Fixed housing of a small motor whose rotor turns outside the stator. Heights are from the frame face, in mm; the plug is at -y.

- Stator: bore 28, height 12.9 to 27.9, keyed by a 2 mm pin at 140.5°, height 18.
- Front bearing: 26 outside, 22 to 27, located here. Rear: 21 outside, 10 to 14, sliding, 0.9 spring room above. Side loads 257 and 104 N.
- 16 mm hexagon nut below, tightened by socket.
- Rotor ring: 49 outside, 46.8 bore, starts at 11.
- Board: 44 across, with flats at x -18.5 and 19 and at y -19.9 and 18.5; height 3.8 to 5, parts to 7.8; M2 screws on a 38.4 circle at 45°.
- Frame screws: M2.5, 20 square, through 5.6 board holes.
- Cover: 0 to 3, floor 1, frame-screw holes 4; M2 screws at (±21.4, 1.9).
- Plug opening: 17.5 wide.
- Leads: (-17.8, 0 and ±4.6), (-5.9, 15.7), in 3 mm sleeves; coil links down to 3.1 below stator, over a 0.25 insulating disc.

Heat 19 W, light dust. 1,500 yearly.

The heat points to aluminium 6061, anodised. Tube and front bearing seat are turned in one chucking, and the rear seat is trued to them from the other end, so that the rotor runs true in the stator; pocket, posts and notch are milled.

The tube is 27.95 mm outside, a glue fit in the stack, and the front seat is 26.02 mm, which leaves a 0.97 mm wall. The 257 N spread over 26 x 5 mm is only 2 MPa. The rear seat is 21.03 mm before coating, so that ring can slide. Below it a 23 mm bore takes the socket for the nut.

Under the stator a recess goes down to 9.5 mm for the coil links, over a 1.2 mm floor. Its outer edge stands up as a 46 mm lip inside the rotor ring and hinders dust.

Four 5 mm posts pass through the board. Their shoulders, at 0.98 mm, press the cover's floor onto the frame, and their 3.8 mm tips locate it and end 0.2 mm short of the frame.

The part in CadQuery (millimetres):

```python
"""Base."""

import math
import cadquery as cq

OUTER_D = 49
COVER_H = 3
BASE_TOP_Z = 10.5
LEAD_IN = 0.3
EDGE = 0.1  # broken edges at the seams and round the tapped holes
COAT_ALLOWANCE = 0.01  # anodising closes a bore by this much
NOTCH_W = 17.5
NOTCH_BACK = 18
CORNER_R = 2.75
M2 = (2, 0.4)
M2_5 = (2.5, 0.45)
DRILL_POINT = 118
THREAD_RUN_OUT = 0.8  # tap drill beyond a blind thread
FRONT_BEARING = (17, 26, 5, 19.9, 24)  # 6803
REAR_BEARING = (15, 21, 4, 17, 19.2)  # 6702
FRONT_BEARING_Z, REAR_BEARING_Z = 22, 10
BEARING_PLAY = 0.02  # in the base: room for glue in the front seat, and a G7 sliding fit in the rear one, which is anodised
SPACER_Z = REAR_BEARING_Z + REAR_BEARING[2]
WAVE_ROOM = 0.9
REAR_SHOULDER_Z = SPACER_Z + WAVE_ROOM
GLUE_PLAY = 0.05  # on the diameter, between tube and stack
TEETH = 24
STATOR_BORE = 28
STACK_Z = 12.9  # foot of the stator
TOOTH_PITCH = 360 / TEETH
STATOR_ANGLE = 140.5  # first tooth and keyway: puts the phase leads over their pads
PIN_D = 2
PIN_Z = 18
PIN_HOLE_D = PIN_D - 0.02  # press fit of twice IT7
THERMISTOR_TOOTH = 22
TUBE_D = STATOR_BORE - GLUE_PLAY
TUBE_BORE, TUBE_LAND_D, TUBE_LAND_Z, TUBE_END_Z = 24.4, 19.4, 16, 27.5
FRONT_SEAT_D, REAR_SEAT_D = FRONT_BEARING[1] + BEARING_PLAY, REAR_BEARING[1] + BEARING_PLAY + COAT_ALLOWANCE
NUT_ROOM_D = 23  # takes a 16 mm socket
STACK_SHOULDER_D = 30.2
RECESS_D, RECESS_Z = 44.4, 9.5
DUST_LIP_D, DUST_LIP_Z = 46, 11.6  # stands inside the rotor ring, behind the running gap
CEILING_Z = 8.3
MOUNT_SQUARE, MOUNT_DEPTH, POST_D = 20, 8, 5  # 4 x M2.5
POST_TIP_D, POST_Z = 3.8, 0.2
POST_SHOULDER_Z = 0.98  # meets the cover's floor 0.02 before the rims meet, so that the screws don't bend the base
RIB_W = POST_D
LEAD_HOLE_D, SENSOR_HOLE_R = 3, 16.8
COVER_SCREW_SPAN = 43
COVER_THREAD_DEPTH = 4
COVER_SCREW_ANGLE = 5  # both screws stand off the centre line, away from the notch: the cover screws on one way only
BOARD_D = 44
BOARD_FLAT = 19
BOARD_FRONT = 19.9
BOARD_PLAY = 0.4
BOARD_TOP_Z = 5
BOARD_SCREW_PCD = 38.4
PHASE_PAD_X = -17.8
PHASE_PAD_PITCH = 4.6
PHASE_PADS = {phase: (PHASE_PAD_X, k * PHASE_PAD_PITCH) for phase, k in zip("ABC", (-1, 0, 1))}


def polar(r, angle):
    return r * math.cos(math.radians(angle)), r * math.sin(math.radians(angle))


def bolt_circle(d, count, start=0):
    return [polar(d / 2, start + k * 360 / count) for k in range(count)]


POST_POINTS = bolt_circle(MOUNT_SQUARE * math.sqrt(2), 4, 45)
BOARD_SCREW_POINTS = bolt_circle(BOARD_SCREW_PCD, 4, 45)
COVER_SCREW_POINTS = [polar(COVER_SCREW_SPAN / 2, angle) for angle in (COVER_SCREW_ANGLE, 180 - COVER_SCREW_ANGLE)]
SENSOR_HOLE = polar(SENSOR_HOLE_R, STATOR_ANGLE + THERMISTOR_TOOTH * TOOTH_PITCH)
LEAD_HOLE_POINTS = [*PHASE_PADS.values(), SENSOR_HOLE]
BASE_OUTSIDE = [
    (TUBE_D - 2 * LEAD_IN, TUBE_END_Z), (TUBE_D, TUBE_END_Z - LEAD_IN), (TUBE_D, STACK_Z), (STACK_SHOULDER_D, STACK_Z), (STACK_SHOULDER_D, DUST_LIP_Z),
    (DUST_LIP_D, DUST_LIP_Z), (DUST_LIP_D, BASE_TOP_Z), (OUTER_D - 2 * EDGE, BASE_TOP_Z), (OUTER_D, BASE_TOP_Z - EDGE),
    (OUTER_D, COVER_H + EDGE), (OUTER_D - 2 * EDGE, COVER_H)]
BASE_FRONT_SEAT = [
    (FRONT_SEAT_D + 2 * LEAD_IN, TUBE_END_Z), (FRONT_SEAT_D, TUBE_END_Z - LEAD_IN), (FRONT_SEAT_D, FRONT_BEARING_Z),
    (TUBE_BORE, FRONT_BEARING_Z), (TUBE_BORE, TUBE_LAND_Z), (TUBE_LAND_D, TUBE_LAND_Z)]
BASE_REAR_SEAT = [
    (NUT_ROOM_D, COVER_H), (NUT_ROOM_D, REAR_BEARING_Z), (REAR_SEAT_D + 2 * LEAD_IN, REAR_BEARING_Z),
    (REAR_SEAT_D, REAR_BEARING_Z + LEAD_IN), (REAR_SEAT_D, REAR_SHOULDER_Z), (TUBE_LAND_D, REAR_SHOULDER_Z)]


def half_section(profile):
    """A turned piece's section in the XZ plane."""
    return cq.Workplane("XZ").polyline([(d / 2, z) for d, z in profile]).close()


def blind_thread(thread, depth):
    """A blind tapped hole from z = 0 upward, with its tap drill and drill point."""
    d, pitch = thread
    core, end = d - pitch, depth + THREAD_RUN_OUT
    point = core / 2 / math.tan(math.radians(DRILL_POINT / 2))
    section = half_section([(0, 0), (d, 0), (d, depth), (core, depth), (core, end), (0, end + point)])
    return section.revolve(360, (0, 0, 0), (0, 1, 0)).val()


def board_block(height, play=0):
    """The square that gives the board its four flats."""
    return (
        cq.Workplane("XY")
        .center(0, (BOARD_FLAT - BOARD_FRONT) / 2)
        .rect(2 * (BOARD_FLAT + play), BOARD_FLAT + BOARD_FRONT + 2 * play)
        .extrude(height)
    )


def board_room(height, play=0):
    """Round with four flats; the front flat carries the socket, behind the notch."""
    return (
        cq.Workplane("XY")
        .circle(BOARD_D / 2 + play)
        .extrude(height)
        .intersect(board_block(height, play))
        .edges("|Z")
        .fillet(CORNER_R)
    )


def parts_room(height):
    """The room above the board, between the four ribs that it is screwed to."""
    ribs = (
        cq.Workplane("XY")
        .polarArray(MOUNT_SQUARE / math.sqrt(2) + OUTER_D / 4, 45, 360, 4)
        .slot2D(OUTER_D / 2 + RIB_W, RIB_W)
        .extrude(height)
    )
    return (
        board_block(height, BOARD_PLAY)
        .cut(ribs)
        .edges("|Z")
        .filter(lambda e: math.hypot(e.Center().x, e.Center().y) > BOARD_FLAT)
        .fillet(CORNER_R)
    )


base = half_section(BASE_OUTSIDE + BASE_REAR_SEAT + BASE_FRONT_SEAT[::-1]).revolve(360, (0, 0, 0), (0, 1, 0))

# room for the links between the coils
recess = (
    cq.Workplane("XY", origin=(0, 0, RECESS_Z))
    .circle(RECESS_D / 2)
    .circle(STACK_SHOULDER_D / 2)
    .extrude(DUST_LIP_Z - RECESS_Z)
)
notch = (
    cq.Workplane("XY")
    .center(0, -OUTER_D / 2)
    .rect(NOTCH_W, OUTER_D - 2 * (NOTCH_BACK - CORNER_R))
    .extrude(CEILING_Z)
)
base = (
    base.cut(recess)
    .cut(board_room(BOARD_TOP_Z, BOARD_PLAY))
    .cut(parts_room(CEILING_Z))
    .cut(notch)
)

# mounting posts, through the board
posts = (
    cq.Workplane("XY", origin=(0, 0, POST_SHOULDER_Z))
    .pushPoints(POST_POINTS)
    .circle(POST_D / 2)
    .extrude(BOARD_TOP_Z - POST_SHOULDER_Z)
)
# their tips, in the cover
tips = (
    cq.Workplane("XY", origin=(0, 0, POST_Z))
    .pushPoints(POST_POINTS)
    .circle(POST_TIP_D / 2)
    .extrude(POST_SHOULDER_Z - POST_Z)
)
base = (
    base.union(posts, clean=False)
    .union(tips, clean=False)
    .faces("<Z")
    .edges()
    .chamfer(LEAD_IN)
)

mount_thread = blind_thread(M2_5, MOUNT_DEPTH)
mount_threads = (
    cq.Workplane("XY")
    .pushPoints(POST_POINTS)
    .eachpoint(lambda loc: mount_thread.moved(loc), True)
)
cover_thread = blind_thread(M2, COVER_THREAD_DEPTH)
cover_threads = (
    cq.Workplane("XY", origin=(0, 0, COVER_H))
    .pushPoints(COVER_SCREW_POINTS)
    .eachpoint(lambda loc: cover_thread.moved(loc), True)
)
base = base.cut(mount_threads, clean=False).cut(cover_threads, clean=False)

board_screw_holes = cq.Workplane("XY").pushPoints(BOARD_SCREW_POINTS).circle(M2[0] / 2).extrude(TUBE_END_Z)
base = (
    base.cut(board_screw_holes, clean=False)
    .edges("%CIRCLE")
    .filter(lambda e: abs(e.Center().z - RECESS_Z) < 1e-3 and abs(e.radius() - M2[0] / 2) < 1e-3)
    .chamfer(EDGE)  # no burr under the insulating disc
)

lead_holes = cq.Workplane("XY").pushPoints(LEAD_HOLE_POINTS).circle(LEAD_HOLE_D / 2).extrude(RECESS_Z)
# reamed for the stator pin
pin_hole = (
    cq.Workplane(cq.Plane(origin=(0, 0, PIN_Z), xDir=(0, 0, 1), normal=(*polar(1, STATOR_ANGLE), 0)))
    .circle(PIN_HOLE_D / 2)
    .extrude(TUBE_D)
)
result = base.cut(lead_holes, clean=False).cut(pin_hole, clean=False)
```
